At the end of each arm of a drone, one part joins the arm to two motors, one above and one below. Datum: the rotor axis at mid-height, x outward along the arm.

- Arm: thin octagonal tube, its end milled to 19.7 × 29.7 with rounded corners. It ends at x -38. It must not be crushed, and its leads come out through a way of 16.4 × 26.4.
- Motor plates: each has a 75 mm flange, resting at z ±17.5, and a 69.9 mm spigot 9 deep. M3 countersunk screws enter the spigots radially at z ±12.5, at 45°, 135°, 225° and 315°.
- Lamp: an oval lens, 35 × 16, is glued on at x+, curved to radius 38.5. Its holder, 22 × 9.4, reaches inside.
- Load: 97 N upward from each motor; 3.2 N·m about the axis if one stops.
- Heat from two speed controllers inside must get out. Rain.
- 360 a year.

Plates and lens settle a ring 77 mm outside, 70 mm inside and 35 mm high. In aluminium it also takes the controllers' heat to the air, so I keep it closed except for the lamp's window and the leads' way. I mill it from 7075-T6, whose strength suits M3 threads in small ears.

A nose reaches to x -81 and holds the tube over 43 mm, with 0.05 mm of play a side. The seat has a floor that the tube stands on, which sets the arm's length, and a cable way beyond it.

To grip without glue, the nose is slit by 1.2 mm from its mouth to x -52, ending in a 2.5 mm hole. Four M3 screws pinch it, two on each side. They are tightened to only 0.4 N·m, for the tube's sake. The nose's wall is about 1.9 mm, so it closes easily.

Eight countersunk holes take the plates' screws. Four pairs of short ribs stand 4.5 mm out.

CAD program (build123d, mm):

```python
"""Motor mount."""

import math
from build123d import *

MOTOR_SQUARE = 850
REACH = MOTOR_SQUARE / math.sqrt(2)
CLEAR = {3: 3.4, 4: 4.5, 5: 5.5}
SLIP = 0.1
TUBE_W = 20
TUBE_H = 30
TUBE_CHAMFER = 6
TUBE_TO = 563
SIZED = 0.15
SEAT_LEAD = 0.8
MILLED_CORNER = 5.3
SLEEVE_WALL = 1.8
ARM_WAY = (16.4, 26.4)


def polar(radius, degrees):
    return radius * math.cos(math.radians(degrees)), radius * math.sin(math.radians(degrees))


RING_D, RING_BORE, RING_H = 77, 70, 35
NOSE_L, NOSE_PAD, MOUNT_FILLET = 81, 42, 5.2
NOSE_SEAT = TUBE_TO - REACH + NOSE_L  # the tube stands on the seat's floor
PINCH_AT, PINCH_Y, PINCH_R, EAR_TOP, EAR_BOTTOM, EAR_FILLET = (73, 61), 15, 3.8, 4, -9, 2.2  # the pinch screws are tightened to 0.4 N m, and no more
SLIT_W, SLIT_TO, SLIT_END_D = 1.2, 52, 2.5
RIB_ANGLES, RIB_W, RIB_GAP, RIB_OUT, RIB_H = (45, 135, 225, 315), 2.6, 4.4, 4.5, 13
RADIAL_SCREW_Z = 12.5
WINDOW_H, WINDOW_R, WINDOW_AT, WINDOW_RUN = 10, 16, 46.5, 5


def octagon_corners(grow=0.0):
    w, h, c = TUBE_W / 2 + grow, TUBE_H / 2 + grow, TUBE_CHAMFER + grow * (2 - math.sqrt(2))
    return [(w, c - h), (w, h - c), (w - c, h), (c - w, h), (-w, h - c), (-w, c - h), (c - w, -h), (w - c, -h)]


def octagon(plane, grow=0.0, corner=0.0):
    """The arm's section, grown all round."""
    with BuildSketch(plane) as section:
        Polygon(*octagon_corners(grow), align=None)
        if corner:
            fillet(section.vertices(), corner)
    return section.sketch


def milled_octagon(plane, grow, length, lead=0.0):
    """The arm's section with a cutter's corners, from the plane along its z, and chamfered at its tip."""
    with BuildPart() as prism:
        extrude(octagon(plane, grow, MILLED_CORNER + grow), length, dir=plane.z_dir)
        if lead:
            chamfer(prism.faces().sort_by(Axis(plane.origin, plane.z_dir))[-1].edges(), lead)
    return prism.part


def cut_seat(plane, grow, depth, lead):
    """Cuts a blind seat from the plane along its z, with a chamfered mouth."""
    add(milled_octagon(plane, grow, depth), mode=Mode.SUBTRACT)
    add(milled_octagon(plane.offset(-1), grow + lead, 1 + lead, lead), mode=Mode.SUBTRACT)


def oval(plane, size, grow=0.0):
    """The section of a cable way: so wide and so high."""
    with BuildSketch(plane) as section:
        SlotOverall(size[1] + 2 * grow, size[0] + 2 * grow, rotation=90)
    return section.sketch


def rod(start, way, d, length, mode=Mode.SUBTRACT):
    """A hole, or with Mode.ADD a peg, from a point along a direction."""
    add(Solid.make_cylinder(d / 2, length, Plane(start, z_dir=way)), mode=mode)


def block(x0, x1, y0, y1, z0, z1, mode=Mode.ADD):
    add(Solid.make_box(x1 - x0, y1 - y0, z1 - z0, Plane((x0, y0, z0))), mode=mode)


UP, DOWN = (0, 0, 1), (0, 0, -1)
PINCH_SCREWS = [(-x, s * PINCH_Y) for x in PINCH_AT for s in (1, -1)]
COUNTERSINK = {3: 6.72, 4: 8.96}


def round_hollows(sketch, radius, only=lambda vertex: True):
    """Rounds the inside corners of the open sketch's outline, as a cutter leaves them."""
    face = sketch.sketch_local.face()
    ring = [Vector(*polar(0.05, 15 * k + 4)) for k in range(24)]
    fillet([v for v in face.outer_wire().vertices() if only(v) and sum(face.is_inside(Vector(v) + r) for r in ring) > 13], radius)


sleeve = TUBE_W / 2 + SLEEVE_WALL
with BuildPart() as mount:
    with BuildSketch() as plan:  # the nose from above, with a boss for each pinch screw
        with Locations((-NOSE_L, 0)):
            Rectangle(NOSE_L - NOSE_PAD, 2 * sleeve, align=(Align.MIN, Align.CENTER))
        for x, y in PINCH_SCREWS:
            with Locations((x, y / 2)):
                SlotCenterToCenter(PINCH_Y, 2 * PINCH_R, rotation=90)
        round_hollows(plan, EAR_FILLET - 0.1)
    extrude(amount=RING_H / 2, both=True)
    with BuildSketch(Plane.YZ) as end:  # and from its end
        Polygon(*octagon_corners(SLEEVE_WALL), align=None)
        with Locations((0, (EAR_TOP + EAR_BOTTOM) / 2)):
            Rectangle(2 * (PINCH_Y + PINCH_R + 1), EAR_TOP - EAR_BOTTOM)
    extrude(amount=-NOSE_L, mode=Mode.INTERSECT)
    with BuildSketch() as ring:
        Circle(RING_D / 2)
        with Locations((-NOSE_PAD, 0)):
            Rectangle(NOSE_PAD, 2 * sleeve, align=(Align.MIN, Align.CENTER))
        round_hollows(ring, MOUNT_FILLET)
    extrude(amount=RING_H / 2, both=True)
    with BuildSketch() as ribs:
        Circle(RING_D / 2)
        with PolarLocations(RING_D / 2, len(RIB_ANGLES), RIB_ANGLES[0]):
            with GridLocations(0, RIB_GAP + RIB_W, 1, 2):
                Rectangle(2 * RIB_OUT, RIB_W)
        round_hollows(ribs, EAR_FILLET - 0.1)
    extrude(amount=RIB_H / 2, both=True)
    Hole(RING_BORE / 2)
    chamfer([e for e in mount.edges().filter_by(GeomType.CIRCLE) if abs(e.radius - RING_BORE / 2) < 0.01], 0.4)
    cut_seat(Plane.YZ.offset(-NOSE_L), SLIP / 2 - SIZED, NOSE_SEAT, SEAT_LEAD)
    extrude(oval(Plane.YZ, ARM_WAY), NOSE_L, dir=(-1, 0, 0), mode=Mode.SUBTRACT)
    rod((-SLIT_TO, -RING_D / 2, 0), (0, 1, 0), SLIT_END_D, RING_D)
    block(-NOSE_L, -SLIT_TO, -RING_D, RING_D, -SLIT_W / 2, SLIT_W / 2, Mode.SUBTRACT)
    for x, y in PINCH_SCREWS:
        rod((x, y, 0), UP, CLEAR[3], EAR_TOP)
        rod((x, y, 0), DOWN, 3, -EAR_BOTTOM)
    with BuildSketch():
        with Locations((WINDOW_AT, 0)):
            SlotCenterToCenter(WINDOW_RUN, 2 * WINDOW_R, rotation=90)
    extrude(amount=WINDOW_H / 2, both=True, mode=Mode.SUBTRACT)
    with Locations(*[Plane((*polar(RING_D / 2, a), s * RADIAL_SCREW_Z), z_dir=(*polar(1, a), 0)) for a in RIB_ANGLES for s in (1, -1)]):
        CounterSinkHole(CLEAR[3] / 2, COUNTERSINK[3] / 2, 5, 90)

result = mount.part
```
